Please design the last gear of a conveyor gearmotor. It sits on the output shaft and gives 28.2 N m at 50 rpm all day, twice that at starts and jams, in either direction. The gearcase is filled with oil for life.

Measure rearward from the shaft's 27 mm shoulder, which the gear sits against.

- Shaft: 22.03 mm seat. A 6 × 6 × 14 mm key is centred at 8 mm and stands 2.5 mm out of it.
- Pinion: 16 spur teeth, module 1.25, 20° pressure angle, profile shift +0.3, axis 41.25 mm away. Its teeth run from 1 mm ahead of the shoulder to 17 mm behind it. The ratio is 16:50.
- Room: another wheel turns 17 mm behind the shoulder and comes within 16.5 mm of our axis. The case wall is 35 mm from the axis.

Each gearmotor has one, so 10,000 a year.

At a jam the teeth carry 56.4 N m / 31.25 mm = 1,805 N. Over a 16 mm face, with a form factor of 0.3, the root sees about 1,805 / (16 × 1.25 × 0.3) = 300 MPa. That decides for 16MnCr5, turned, broached, hobbed and case hardened.

The 16 mm face uses nearly all the room: 1 mm is left to the wheel behind, and the pinion overlaps by 1 mm at each end. Fifty teeth with a shift of −0.3 suit the pinion and the 41.25 mm between axes. They give a tip circle of 64.25 mm, about 3 mm clear of the case.

The bore is 22 mm, a 0.03 mm press on the seat, and the wheel is pushed home against the shoulder. The key takes the torque. If the press fit carried nothing, a jam would load its 8 mm of straight flank with 5,130 N / (8 × 2.5 mm) = 256 MPa. The keyway is broached right through, and 15 mm of solid steel remains between it and the tooth roots.

The model, in CadQuery:

```python
"""Output wheel. The shaft's 27 mm shoulder lies at z = 44, and rearward is -z."""

import math
import cadquery as cq

BACKLASH = 0.06
module, teeth, shift, z0, z1 = 1.25, 50, -0.3, 28, 44
bore, key, hub_depth = 22, 6, 2.8  # DIN 6885 A keys
EDGE = 0.4

width = z1 - z0
pitch_r = module * teeth / 2
tip_d = 2 * (pitch_r + module * (1 + shift))


def tan(degrees):
    return math.tan(math.radians(degrees))


def polar(r, angle):
    return r * math.cos(math.radians(angle)), r * math.sin(math.radians(angle))


def tooth_gap():
    """The room between two involute teeth; at z0 a tooth is centred on +x."""
    slope = tan(20)
    base, root, top = pitch_r / math.hypot(1, slope), pitch_r - module * (1.25 - shift), tip_d / 2 + module / 10
    involute = lambda t: t - math.atan(t)
    half_tooth = (math.pi / 2 + 2 * shift * tan(20)) / teeth - BACKLASH / (2 * pitch_r) + involute(slope)
    half_gap = lambda at: 180 / teeth - math.degrees(half_tooth - involute(math.sqrt(max((at / base) ** 2 - 1, 0))))
    foot = root + module / 4
    flanks = [[polar(at, 180 / teeth + side * half_gap(at)) for at in (foot + (top - foot) * k / 5 for k in range(6))] for side in (-1, 1)]
    return (
        cq.Workplane("XY", origin=(0, 0, z0))
        .moveTo(*flanks[0][0])
        .spline(flanks[0][1:], includeCurrent=True)
        .threePointArc(polar(top, 180 / teeth), flanks[1][-1])
        .spline(flanks[1][-2::-1], includeCurrent=True)
        .threePointArc(polar(root, 180 / teeth), flanks[0][0])
        .close()
        .extrude(width)
    )


wheel = (
    cq.Workplane("XY", origin=(0, 0, z0))
    .circle(tip_d / 2)
    .circle(bore / 2)
    .extrude(width)
    .edges("%CIRCLE")
    .chamfer(EDGE)
)

keyway = cq.Workplane("XY", origin=(0, 0, z0)).box(
    bore / 2 + hub_depth, key, width, centered=(False, True, False)
)

gap = tooth_gap().val()
gaps = cq.Workplane("XY").polarArray(0, 0, 360, teeth).eachpoint(lambda loc: gap.moved(loc))

result = wheel.cut(keyway).cut(gaps)
```
